A folding arm is held open by two half shells that close round its 34.925 mm tube. Design the part that locks them, worked by a gloved hand.

From the pivot along the arm, the closed shells carry a right-hand thread from 23 to 62 mm: 47 mm outside, 43.5 mm at the root, 6 mm pitch, crests 1.9 mm wide, flanks at 30 degrees. On the upper shell a shoulder fills the start of this thread: it tapers from 49 mm across at 23 mm to 43.2 mm at 31 mm, where the thread reaches its full depth. A cone follows, from 43.2 to 40 mm over 4 mm, then a plain 40 mm lip to 81 mm.

Thrust seats the arm by itself. Your part holds it against the weight of a 1.1 kg motor at 382 mm, about 4 N m, and landing shocks. Play must not grow with wear. Unlocked, it slides out along the tube and must stay where it is left, even upright. Dust and spray are everywhere. We build 12,000 a year.

Play is the main worry, so the thread only pulls; an inner cone presses on the shells' cone and draws the halves together. The collar can travel 1.2 mm further as the cones wear.

It is 57 mm long. The first 21 mm carry the thread, 3.5 turns, with 0.25 mm of play so that grit doesn't jam it. Behind the cone, a 40.6 mm bore clears the lip, and a 35.6 mm bore passes the tube.

Near the outer end a groove of 38.5 mm holds a 34 x 2 mm rubber ring. It is squeezed by a tenth on the tube, which parks the loose collar and wipes off dust.

For gloves, the grip is 57 mm across with twelve flutes; the neck is slimmer, at 46 mm. The flutes come with the 6061 extrusion, so a lathe does all the rest. Bore, cone and thread are cut in one chucking to keep them in line, then anodised.

The model, in CadQuery:

```python
"""Collar. Its mouth is at z = 0, which is 31 mm from the pivot when locked; z runs outward along the arm."""

import math
import cadquery as cq

THREAD_D = 47
THREAD_ROOT_D = 43.5
PITCH = 6
THREAD_END = 62
THREAD_CREST, THREAD_FLANK, THREAD_PLAY = 1.9, 30, 0.25
CONE_D, CONE_L, LIP_D, LIP_END = 43.2, 4, 40, 81
COLLAR_X, COLLAR_L, COLLAR_GRIP_L, COLLAR_THREAD_L = 31, 57, 36, 21  # as locked
COLLAR_D, COLLAR_NECK_D, COLLAR_FLUTES, FLUTE_R, FLUTE_DEPTH = 57, 46, 12, 5, 2.4
COLLAR_RELIEF_D, COLLAR_LIP_D, COLLAR_END_D = 48, 40.6, 35.6
TAKE_UP = 1.2  # the collar can be turned so much further on its cone as it wears
O_RING_AT, O_RING_GROOVE_D, O_RING_GROOVE_W = 53.5, 38.5, 2.5  # the ring is squeezed by a tenth, and has silicone grease


def tan(degrees):
    return math.tan(math.radians(degrees))


def turn_profile(points):
    """The solid that a closed line of (radius, height) sweeps."""
    return cq.Workplane("XZ").polyline(points).close().revolve(360, (0, 0, 0), (0, 1, 0))


def thread_groove(bottom_r, bottom_w, depth, start, turns, pitch=PITCH):
    """One solid for each turn of a right-handed groove about z; depth runs from its bottom to its mouth."""
    flare = abs(depth) * tan(THREAD_FLANK)
    groove = (
        cq.Workplane("XZ")
        .polyline([
            (bottom_r, -bottom_w / 2),
            (bottom_r + depth, -bottom_w / 2 - flare),
            (bottom_r + depth, bottom_w / 2 + flare),
            (bottom_r, bottom_w / 2),
        ])
        .close()
        .sweep(cq.Wire.makeHelix(pitch, pitch, bottom_r), isFrenet=True)
    )
    return [groove.translate((0, 0, start + k * pitch)) for k in range(turns)]


THREAD_DEPTH = (THREAD_D - THREAD_ROOT_D) / 2
COLLAR_GROOVE_W = round(THREAD_CREST + 2 * THREAD_PLAY * (1 - tan(THREAD_FLANK)), 1)

CONE_SLOPE = (CONE_D - LIP_D) / 2 / CONE_L
COLLAR_CONE_Z, COLLAR_LIP_Z = THREAD_END - COLLAR_X + TAKE_UP, LIP_END - COLLAR_X + TAKE_UP
COLLAR_BORE = [  # from the mouth: thread, relief, the cone that draws the half shells together, room for the lip, end
    (THREAD_ROOT_D / 2 + THREAD_PLAY + 1, 0),
    (THREAD_ROOT_D / 2 + THREAD_PLAY, 1),
    (THREAD_ROOT_D / 2 + THREAD_PLAY, COLLAR_CONE_Z),
    (CONE_D / 2 - TAKE_UP * CONE_SLOPE, COLLAR_CONE_Z),
    (COLLAR_LIP_D / 2, THREAD_END - COLLAR_X + (CONE_D - COLLAR_LIP_D) / 2 / CONE_SLOPE),
    (COLLAR_LIP_D / 2, COLLAR_LIP_Z),
    (COLLAR_END_D / 2, COLLAR_LIP_Z),
    (COLLAR_END_D / 2, COLLAR_L),
]
COLLAR_NECK = [
    (COLLAR_NECK_D / 2 - 2, COLLAR_L),
    (COLLAR_NECK_D / 2 - 0.5, COLLAR_L - 3),
    (COLLAR_NECK_D / 2, COLLAR_GRIP_L + 3),
    (COLLAR_D / 2 + 0.5, COLLAR_GRIP_L - 2),
]
COLLAR_MOUTH = [(COLLAR_D / 2 + 0.5, 2), (COLLAR_D / 2 - 1.5, 0)]


def make_collar():
    flutes = (
        cq.Workplane("XY")
        .polarArray(COLLAR_D / 2 - FLUTE_DEPTH + FLUTE_R, 0, 360, COLLAR_FLUTES)
        .circle(FLUTE_R)
        .extrude(COLLAR_L)
    )
    relief = (
        cq.Workplane("XY", origin=(0, 0, COLLAR_THREAD_L))
        .circle(COLLAR_RELIEF_D / 2)
        .extrude(COLLAR_CONE_Z - COLLAR_THREAD_L)
    )
    o_ring_groove = (
        cq.Workplane("XY", origin=(0, 0, O_RING_AT))
        .circle(O_RING_GROOVE_D / 2)
        .extrude(O_RING_GROOVE_W / 2, both=True)
    )
    collar = (
        cq.Workplane("XY")
        .circle(COLLAR_D / 2)
        .extrude(COLLAR_L)
        .cut(flutes)
        .intersect(turn_profile(COLLAR_BORE + COLLAR_NECK + COLLAR_MOUTH))
        .cut(relief)
        .cut(o_ring_groove)
    )
    for groove in thread_groove(THREAD_D / 2 + THREAD_PLAY, COLLAR_GROOVE_W, -THREAD_DEPTH - 0.3, -PITCH, 5):
        collar = collar.cut(groove)
    return collar


result = make_collar()
```
